Insulate a cryostat chamber, a stainless liner at −30 °C in a 30 °C room, so that its 0.8 m² of wall leaks under 40 W; 400 a year. In mm back from the liner's front wall, left from its midplane and up from the deck, the liner is 583 × 458, with its underside at 52–60, front sloping 39.5° below 190 and open top rising from 313 to 379; posts, 24 across (18 above 52.4), pass at 288/−110, 288/25, 508/−140 and 508/56, and tubes of 12, 10, 6.35, 8 and 9.52 at 242/124, 561/168, 497/162, 560/194 and 560/218. Right of it, a drive plate 35 off carries 44 mm bearing housings (flange 74 × 6) at 64 and 385 back, 257 and 162 up, the first's shaft ending 33.5 in, the second's entering the liner; panels leave 49 in front, 35 under the slope, 48 behind. Screws stand up to 3 out of the liner, under caps: 11 across and 6 high on the left wall, at 257 and 407 back, 132 up, and at 280 and 308 back, 209 up; 9 across and 4 high on the back wall, at −167 and 147 left, each at 187 and 315 up.

The walls may leak little heat, yet the drive plate and the panels leave only a few centimetres. Rigid foam rises round the finished liner in a jig, so it closes round every tube without joints. It is 35 mm thick at the sides, 36 behind, 45 in front and at least 52 under the floor. The front slope, where the panel is close, has 31. With foam of 0.025 W/m·K, the leak is about 0.8 × 0.025 / 0.035 × 60 = 34 W.

The bearing pockets are 44.2 mm wide and run right through to the liner, because one shaft ends only 1.5 mm short of it. Recesses of 74.2 × 6.1 mm sink the flanges, so the drive plate lies flat on the foam. These pockets face sideways, so the jig has loose sides that draw off separately. The post holes step from 24 to 18.2 mm, which keeps foam close round the thinner upper ends.

CAD program (FreeCAD, mm):

```python
"""Insulation, in the cabinet's frame: x runs back, y left and z up.

The liner's front wall lies at x = -187, its midplane at y = 0 and the deck at z = 640.
"""

import FreeCAD as App
import Part
from FreeCAD import Vector
from math import cos, radians, sin, tan

X, Y, Z = Vector(1, 0, 0), Vector(0, 1, 0), Vector(0, 0, 1)
BOTH = (-1, 1)

PANEL = 2
SEAM_Z = 974
SEAM_SLOPE = 6.5


def seam(x):
    return x, SEAM_Z + x * tan(radians(SEAM_SLOPE))


DECK_Z = 640
LINER_HALF, SUMP_Z, SUMP_HALF, FALL, LINER_BACK, FOAM_HALF = 228, 693, 15, 1.5, 395, 264
DRAIN = (55, 124)


def floor_z(x):
    """The floor falls to a channel across the drain."""
    return SUMP_Z + max(abs(x - DRAIN[0]) - SUMP_HALF, 0) * tan(radians(FALL))


LINER = [seam(-186), (-186, 830), *((x, floor_z(x)) for x in (-22, DRAIN[0] - SUMP_HALF, DRAIN[0] + SUMP_HALF, LINER_BACK)), seam(LINER_BACK)]
POST_SHOULDER = 52.4
SPOUT = (374, 168)
COIL_X, COIL_Z, COIL_PITCH, COIL_ROWS = 373, 811, 32, 6
FIN_PITCH = 8
FIN_COUNT = 36
FIN_Y = -150
COIL_PLATES_Y = (FIN_Y - 3, FIN_Y + FIN_PITCH * (FIN_COUNT - 1) + 3)
COIL_MID = COIL_Z + COIL_PITCH * (COIL_ROWS - 1) / 2
COIL_SCREWS = [Vector(LINER_BACK + 1, y + s * 14, COIL_MID + z) for y, s in zip(COIL_PLATES_Y, BOTH) for z in (-64, 64)]
LEFT_ROW = 194
STATIONS = (75, 125, 158, 189, 220)
SHELF_SCREWS = [Vector(x, LINER_HALF + 1, 772) for x in (70, 220)]
PIPE, PIPE_R = 6.35, 16
SUCTION_PIPE = 9.52  # outside diameter
RETURN_Y = LEFT_ROW - 2 * PIPE_R
INLET = (310, RETURN_Y)
ACCUMULATOR = (COIL_X, 218)
COIL_TEE = (COIL_X, LEFT_ROW)
EXTRACTOR_REACH = 45
EXTRACTOR_ANGLE = 135
EXTRACTOR_Z = 858
EXTRACTOR_PIVOT_X = STATIONS[0] - EXTRACTOR_REACH * cos(radians(EXTRACTOR_ANGLE))
BRACKET_SCREWS = [Vector(EXTRACTOR_PIVOT_X + s * 14, LINER_HALF, EXTRACTOR_Z - 9) for s in BOTH]
MICROTOME = Vector(131, -15, 730)
BASE_Y = (-112, 58)
EAR_X = 190
MID_Z = 92
CRANK_X = 67
YOKE_Z = -20
POSTS = [(-30, -95), (-30, 40), *((EAR_X, y + s * 13) for y, s in zip(BASE_Y, BOTH))]
WHEEL_AT = (-123, 897)
CRANK_AT = (MICROTOME.x + CRANK_X, MICROTOME.z + MID_Z + YOKE_Z)
HOUSINGS = [Vector(x, -FOAM_HALF, z) for x, z in (WHEEL_AT, CRANK_AT)]


def rounded(points, radii):
    """A wire through the points, with its corners rounded."""
    corners = []
    for k, (p, r) in enumerate(zip(points, radii)):
        if not r:
            corners.append((p,))
            continue
        a = (points[k - 1] - p).normalize()
        b = (points[(k + 1) % len(points)] - p).normalize()
        half = a.getAngle(b) / 2
        middle = (a + b).normalize()
        corners.append((p + a * (r / tan(half)), p + middle * (r / sin(half) - r), p + b * (r / tan(half))))
    edges = []
    for this, following in zip(corners, corners[1:] + corners[:1]):
        if len(this) > 1:
            edges.append(Part.Arc(*this).toShape())
        if (this[-1] - following[0]).Length > 1e-5:
            edges.append(Part.LineSegment(this[-1], following[0]).toShape())
    return Part.Wire(edges)


def prism(points, radii, half):
    """A profile in x and z, extruded to half on each side of y = 0."""
    wire = rounded([Vector(x, -half, z) for x, z in points], radii)
    return Part.Face(wire).extrude(Y * (2 * half))


def rods(d, places, way, length):
    return [Part.makeCylinder(d / 2, length, p, way) for p in places]


def shifted(points, gap):
    """The corners of an open line whose sides are each moved to their right by a gap."""
    p = [Vector(x, 0, z) for x, z in points]
    normals = [Y.cross(b - a).normalize() for a, b in zip(p, p[1:])]
    out = []
    for q, m, n in zip(p, normals[:1] + normals, normals + normals[-1:]):
        q = q + (m + n) * (gap / (1 + m.dot(n)))
        out.append((q.x, q.z))
    return out


def post_places(z):
    return [Vector(MICROTOME.x + x, MICROTOME.y + y, z) for x, y in POSTS]


def floor_holes():
    """Ways for the drains and the pipes."""
    tools = []
    for d, place in ((12, DRAIN), (10, SPOUT), (PIPE, INLET), (8, COIL_TEE), (SUCTION_PIPE, ACCUMULATOR)):
        tools += rods(d, [Vector(*place, DECK_Z - PANEL)], Z, 70)
    return tools


def foam_room():
    outline = shifted(LINER, 1)
    radii = [0] + [2] * (len(outline) - 2) + [0]
    return prism([(x, z + 5 * (r == 0)) for (x, z), r in zip(outline, radii)], radii, LINER_HALF + 1)


def screw_caps():
    return rods(11, [q - Y for q in SHELF_SCREWS] + BRACKET_SCREWS, Y, 7) + rods(9, [q - X for q in COIL_SCREWS], X, 5)


foam = prism([seam(-232), (-232, 826), (-6, DECK_Z), (432, DECK_Z), seam(432)], [0] * 5, FOAM_HALF)
foam = foam.cut(foam_room())
foam = foam.cut(screw_caps())
foam = foam.cut(rods(24, post_places(DECK_Z), Z, POST_SHOULDER))
foam = foam.cut(rods(18.2, post_places(DECK_Z), Z, 70))
foam = foam.cut(floor_holes())
foam = foam.cut(rods(44.2, HOUSINGS, Y, 36))
foam = foam.cut(rods(74.2, HOUSINGS, Y, 6.1))

result = foam.removeSplitter()
Part.show(result)
```
